This part carries the tyre of a powered vehicle wheel and comes off with it when the tyre is worn.

- Datum: the wheel's inner face, positive outward.
- Drive ring: 119.92 mm outside, from 0 to 50.5, with eight M5 threads 10 mm deep on a 110 mm circle in its outer end.
- Lid of the gear space: 99.9 mm across up to 50.3, then 95.6 mm. The hub must keep it from working out, yet lift off over it and leave it in place.
- Tyre: elastomer, 165 mm outside, from 0 to 50, at least 17 mm thick at mid-width. It must not creep sideways.
- Loads: 2,943 N, doubled at floor joints; 60 N m and 727 N at the floor at peak.
- Nothing may stand proud of the outer face.
- Wet and gritty floors; 500 a year, plus spares.

Between a 120 mm ring and a tyre that needs its thickness there is little room. A 127 mm rim leaves the tyre 19 mm and the hub 3.5 mm of wall, so it is steel, C45, turned from tube. Rim and pilot bore come from one chucking and run true together.

The tyre is cured directly onto the rim. Four grooves, 4 mm wide and 0.8 mm deep, key it against side forces and leave 2.7 mm of steel. The rim stays bare for the bond; the rest is blackened.

A 4.5 mm web rests on the ring's end. Eight countersunk M5 screws lie flush in it. At peak each needs to hold only 60 / (8 × 0.055) = 136 N by friction.

The web's 96 mm eye passes the lid's narrow part but catches its 99.9 mm step. The lid is held while the wheel is on, and stays behind when it comes off.

The part in build123d (millimetres):

```python
"""Hub. Z runs along the axle and points inward: the wheel's inner face, the brief's datum, lies at Z = -17.5, and the hub's outer face at Z = -72.5."""

import math
from build123d import *

LEAD_IN = 0.5  # chamfer on the rim's outer end, the eye and the pilot bore's mouth
CLEARANCE = {2: 2.4, 3: 3.4, 4: 4.5, 5: 5.5, 6: 6.6, 8: 9}
SINK = 2.24  # head of an ISO 10642 screw over its thread
TREAD_W = 50
TREAD_BORE = 127
WHEEL_IN_Z = -17.5
RING_D = 120
RING_OUT_Z, HUB_WEB, HUB_EYE = -68, 4.5, 96
HUB_OUT_Z = RING_OUT_Z - HUB_WEB
HUB_SCREW = 5
HUB_SCREW_PCD = 110
RIM_GROOVES, RIM_GROOVE_PITCH, RIM_GROOVE_W, RIM_GROOVE_H = 4, 11, 4, 0.8  # key the tread to the rim


def polar(radius, count, start=0):
    turns = [math.radians(start + 360 * k / count) for k in range(count)]
    return [(radius * math.cos(a), radius * math.sin(a)) for a in turns]


HUB_SCREWS = polar(HUB_SCREW_PCD / 2, 8)
HUB_OUTSIDE = [(TREAD_BORE, HUB_OUT_Z, LEAD_IN), (TREAD_BORE, WHEEL_IN_Z)]
HUB_INSIDE = [(HUB_EYE, HUB_OUT_Z, LEAD_IN), (HUB_EYE, RING_OUT_Z), (RING_D, RING_OUT_Z), (RING_D, WHEEL_IN_Z, LEAD_IN)]
RIM_GROOVE_ZS = [WHEEL_IN_Z - (TREAD_W + RIM_GROOVE_W) / 2 + RIM_GROOVE_PITCH * (k - (RIM_GROOVES - 1) / 2) for k in range(RIM_GROOVES)]


def outline(outside, inside=None):
    """The corners (diameter, station) round a turned section, with its chamfers worked in; without inside it is solid."""
    corners = [*outside, *(inside or [(0, outside[0][1]), (0, outside[-1][1])])[::-1]]
    points = []
    for before, (d, z, *size), after in zip(corners[-1:] + corners, corners, corners[1:] + corners[:1]):
        for other in (before, after) if size else ():
            part = size[0] / math.hypot((other[0] - d) / 2, other[1] - z)
            points.append((d + (other[0] - d) * part, z + (other[1] - z) * part))
        if not size:
            points.append((d, z))
    return points


def section(outside, inside=None):
    with BuildSketch(Plane.XZ) as half:
        with BuildLine():
            Polyline(*[(d / 2, z) for d, z in outline(outside, inside)], close=True)
        make_face()
    return half.sketch


def rounds(places, d, z0, z1, mode=Mode.ADD):
    with Locations(*[(x, y, (z0 + z1) / 2) for x, y in places]):
        Cylinder(d / 2, abs(z1 - z0), mode=mode)


def holes(places, d, z0, z1):
    rounds(places, d, z0, z1, Mode.SUBTRACT)


def countersinks(places, d, z, way):
    """For ISO 10642 screws whose heads lie flush in the face at z; way is the side that the face looks to."""
    depth = (SINK - 1) * d / 2
    with Locations(*[Location((x, y, z - way * depth / 2), (90 - 90 * way, 0, 0)) for x, y in places]):
        Cone(d / 2, SINK * d / 2, depth, mode=Mode.SUBTRACT)


def ring_section(inner, outer, z0, z1):
    return section([(outer, z0), (outer, z1)], [(inner, z0), (inner, z1)])


def rim_grooves(mode):
    for z in RIM_GROOVE_ZS:
        revolve(ring_section(TREAD_BORE - 2 * RIM_GROOVE_H, TREAD_BORE, z, z + RIM_GROOVE_W), Axis.Z, mode=mode)


with BuildPart() as hub:
    revolve(section(HUB_OUTSIDE, HUB_INSIDE), Axis.Z)
    rim_grooves(Mode.SUBTRACT)
    holes(HUB_SCREWS, CLEARANCE[HUB_SCREW], HUB_OUT_Z, RING_OUT_Z)
    countersinks(HUB_SCREWS, HUB_SCREW, HUB_OUT_Z, -1)

result = hub.part
```
